- Keeps the front and rear knees of a walking leg 150 mm apart, and holds both knee pins. It stays level as the leg moves.
- Each pin has an 8 mm spigot, 15.3 mm long, behind a 12 mm collar. It is pressed in from one side. A flanged M5 screw in the spigot's end must seat on the pin and not squeeze the link.
- A thigh and a shin swing on each pin, on the collar's side. The worst load from a pin at the link's face is 280 N, with 6 N m of bending.
- The link isn't driven; its weight moves with every step.
- Four a year, for dry indoor use.

The pins stick out to one side, so the link has to hold them upright more than it has to carry load along its length. A 15 mm deep tube grips each spigot at two walls. The 0.3 mm lead-ins leave a seat 0.9 mm long in each wall; the middles of the two seats are 13.5 mm apart, and the near one lies 0.75 mm below the link's face. The near wall takes at most 280 N + (6 N m + 280 N × 0.75 mm) / 13.5 mm = 740 N, or 103 MPa on 8 × 0.9 mm. 6061-T6 carries that, so the wall can be 1.2 mm and the moving mass stays low.

The 15 mm depth leaves 0.3 mm of spigot standing out for the screw to seat on.

The tube is 30 mm wide and 206 mm long, with 28 mm beyond each pin and five 20 mm lightening holes between them. It is sawn, drilled on the mill and painted. The 8 mm seats are reamed through both walls in line, since they alone keep the pins parallel.

The model, in CadQuery:

```python
"""Knee link."""

import cadquery as cq

TUBE = 15
LINK_WIDTH = 30
THIN_WALL = 1.2
LINK_HOLE = 20
LINK_PITCH = 25
LEAD_IN = 0.3
KNEE_LINK = 150
KNEE_LINK_END = 28
LIGHT_D = 8  # hips, knees and ankles: 280 N and 6 N m


def row(first, last, pitch, clear_of=(), by=9):
    """Stations at an even pitch, less those that come near another hole."""
    stations = (first + k * pitch for k in range(round((last - first) / pitch) + 1))
    return [x for x in stations if all(abs(x - other) >= by for other in clear_of)]


KNEE_LINK_ENDS = (-KNEE_LINK_END, KNEE_LINK + KNEE_LINK_END)
KNEE_LINK_PINS = (0, KNEE_LINK)
KNEE_LINK_HOLES = row(0, KNEE_LINK, LINK_PITCH, KNEE_LINK_PINS)
TOP = cq.Plane(origin=(0, 0, TUBE / 2), xDir=(1, 0, 0), normal=(0, 0, 1))
BOTTOM = cq.Plane(origin=(0, 0, -TUBE / 2), xDir=(1, 0, 0), normal=(0, 0, -1))


def spots(stations):
    return [(x, 0) for x in stations]


def tube(width, ends, wall):
    return (
        cq.Workplane("YZ", origin=(ends[0], 0, 0))
        .rect(width, TUBE)
        .rect(width - 2 * wall, TUBE - 2 * wall)
        .extrude(ends[1] - ends[0])
    )


def holes(body, face, stations, d):
    return body.copyWorkplane(cq.Workplane(face)).pushPoints(spots(stations)).hole(d)


def seats(body, stations, d):
    """Reamed in line through both walls, with a lead-in on each."""
    for face in (TOP, BOTTOM):
        body = (
            body.copyWorkplane(cq.Workplane(face))
            .pushPoints(spots(stations))
            .cskHole(d, d + 2 * LEAD_IN, 90, depth=TUBE / 2)
        )
    return body


link = tube(LINK_WIDTH, KNEE_LINK_ENDS, THIN_WALL)
link = holes(link, TOP, KNEE_LINK_HOLES, LINK_HOLE)
link = seats(link, KNEE_LINK_PINS, LIGHT_D)

result = link
```
